This ring is the only thing that touches the steel blanks carried by a magnetic gripper. Heights in mm from the ring's seat on the housing.
- Seat: a round land 27 across, standing 0.5 above a housing 30 square. Stay within the 30.
- Nose inside the ring: 19.2 across up to 3.7; a barb 19.7 across from 4.13 to 4.53; a ramp to 18.9 at 6.02; then a cone to the flat metal face, 16.5 across at 8.1.
- The blank must lie at 8.3, clear of the metal. Extra height costs magnet force.
- Nothing may lie between the metal face and the blank.
- The magnet presses the blank on with 35 N; a 1.2 kg blank hangs below it and is accelerated sideways at 5 m/s².
- Blanks are lightly oiled and must not be scratched.
- Fitted and removed by hand, no tools.
- 5 to 60 °C. Yearly need: 3,000.

Grip on oily steel calls for a soft tread with somewhere for the oil to go. With 35 − 11.8 = 23 N pressing and 6 N sideways, it needs a friction coefficient of 0.26, to be tested. I choose TPU of 55 Shore A, injection moulded; it is soft enough to strip its inner groove off the core.

Twelve pads stand 0.6 mm high, parted by radial grooves 1.7 mm wide, and a curved groove splits each pad. Total height is 8.3 mm, so the metal lies 0.2 mm behind the unloaded tread; whether it stays clear under the magnet's pull is to be tested.

The 19 mm bore stretches 1% on the neck, and the groove drops over the barb. A 17.3 mm lip covers most of the nose's cone. Outside it measures 29.1 mm at the tread and, with 1.5 degrees of draft, 29.5 mm at the foot. That foot overhangs the land by about 1.25 mm, where a fingernail can lift it. These are free sizes: the stretch on the neck widens the foot by about 0.14 mm, to 29.64 mm, which leaves 0.36 mm below the 30 mm limit for moulding spread and bulging under load. With 29.5 mm at the tread, the stretched foot would measure 30.04 mm and miss the limit by 0.04 mm before either of these.

CAD program (build123d, mm):

```python
"""Friction ring."""

from math import pi, radians, tan
from build123d import *

LEAD_ANGLE = 30  # to the axis, of the nose's cone and the barb's back flank
HOUSING_L = 61.4
BODY_L = 46.2
HEAD_L = HOUSING_L - BODY_L
HEIGHT = 70.2
LAND_H = 0.5
FACE_D = 16.5
TREAD_PROUD = 0.2
BARB_D = 19.7
BARB_LAND = 0.4
RAMP_D, RAMP_ANGLE = 18.9, 15  # the cone flattens just before it begins to spread the ring
LAND_Z = HEAD_L + LAND_H
FACE_Z = HEIGHT - TREAD_PROUD - BODY_L
RAMP_Z = FACE_Z - (RAMP_D - FACE_D) / 2 / tan(radians(LEAD_ANGLE))
BARB_Z = RAMP_Z - (BARB_D - RAMP_D) / 2 / tan(radians(RAMP_ANGLE))
RING_D, RING_BORE, RING_LIP_D, RING_DRAFT = 29.1, 19, 17.3, 1.5  # free sizes; the neck widens the foot by about 0.14
RING_H = HEIGHT - HOUSING_L - LAND_H
PADS, PAD_H, PAD_GAP, PAD_HEEL_D = 12, 0.6, 1.7, 17.7
PAD_CORNER_R, PAD_HEEL_R = 0.15, 0.8  # the crescent's corners at the curved groove and at the lip
LOBE_W, LOBE_DEPTH, SIPE_W = 5.6, 3.6, 0.5  # a curved groove parts each pad into a lobe and a crescent


def half_section(points):
    """The section of a round piece about Z, from (radius, z) corners."""
    with BuildSketch(Plane.XZ) as section:
        with BuildLine():
            Polyline(*points, close=True)
        make_face()
    return section.sketch


def barb(neck_d):
    """The catch of the friction ring: back flank, land and ramp."""
    low = BARB_Z - BARB_LAND
    flank = (BARB_D - neck_d) / 2 / tan(radians(LEAD_ANGLE))
    return [(neck_d / 2, low - flank), (BARB_D / 2, low), (BARB_D / 2, BARB_Z), (RAMP_D / 2, RAMP_Z)]


def parabola(width, depth):
    """A tongue that reaches in from the ring's rim, along X."""
    rim = RING_D / 2
    with BuildSketch() as tongue:
        with BuildLine():
            curve = Bezier((rim, width / 2), (rim - 2 * depth, 0), (rim, -width / 2))
            Line(curve @ 1, curve @ 0)
        make_face()
    return tongue.sketch


def tread_pad():
    """One pad of the tread: a crescent at the lip and a lobe at the rim."""
    with BuildSketch() as pad:
        Circle(RING_D / 2)
        half = RING_D * tan(pi / PADS)
        Polygon((0, 0), (RING_D, -half), (RING_D, half), align=None, mode=Mode.INTERSECT)
        for way in (-1, 1):
            Rectangle(2 * RING_D, PAD_GAP, rotation=way * 180 / PADS, mode=Mode.SUBTRACT)
        add(parabola(LOBE_W + 3 * SIPE_W, LOBE_DEPTH + SIPE_W), mode=Mode.SUBTRACT)
        fillet(pad.vertices().group_by(Axis.X)[-1], PAD_CORNER_R)
        Circle(PAD_HEEL_D / 2, mode=Mode.SUBTRACT)
        fillet(pad.vertices().group_by(Axis.X)[0], PAD_HEEL_R)
        add(parabola(LOBE_W, LOBE_DEPTH))
        Circle(RING_D / 2, mode=Mode.INTERSECT)
    return pad.sketch


def ring_inside(top=RING_H):
    """The section of the ring's bore, clip groove and lip."""
    lip_z = FACE_Z - (RING_LIP_D - FACE_D) / 2 / tan(radians(LEAD_ANGLE))
    groove = [(r, z - LAND_Z) for r, z in (*barb(RING_BORE), (RING_LIP_D / 2, lip_z))]
    return half_section([(0, 0), (RING_BORE / 2, 0), *groove, (RING_LIP_D / 2, top), (0, top)])


base = RING_H - PAD_H
foot = RING_D / 2 + base * tan(radians(RING_DRAFT))
with BuildPart() as ring:
    revolve(half_section([(0, 0), (foot, 0), (RING_D / 2, base), (0, base)]), Axis.Z)
    revolve(ring_inside(), Axis.Z, mode=Mode.SUBTRACT)
    with BuildSketch(Plane.XY.offset(base)):
        with PolarLocations(0, PADS, start_angle=180 / PADS):
            add(tread_pad())
    extrude(amount=PAD_H)

result = ring.part
```
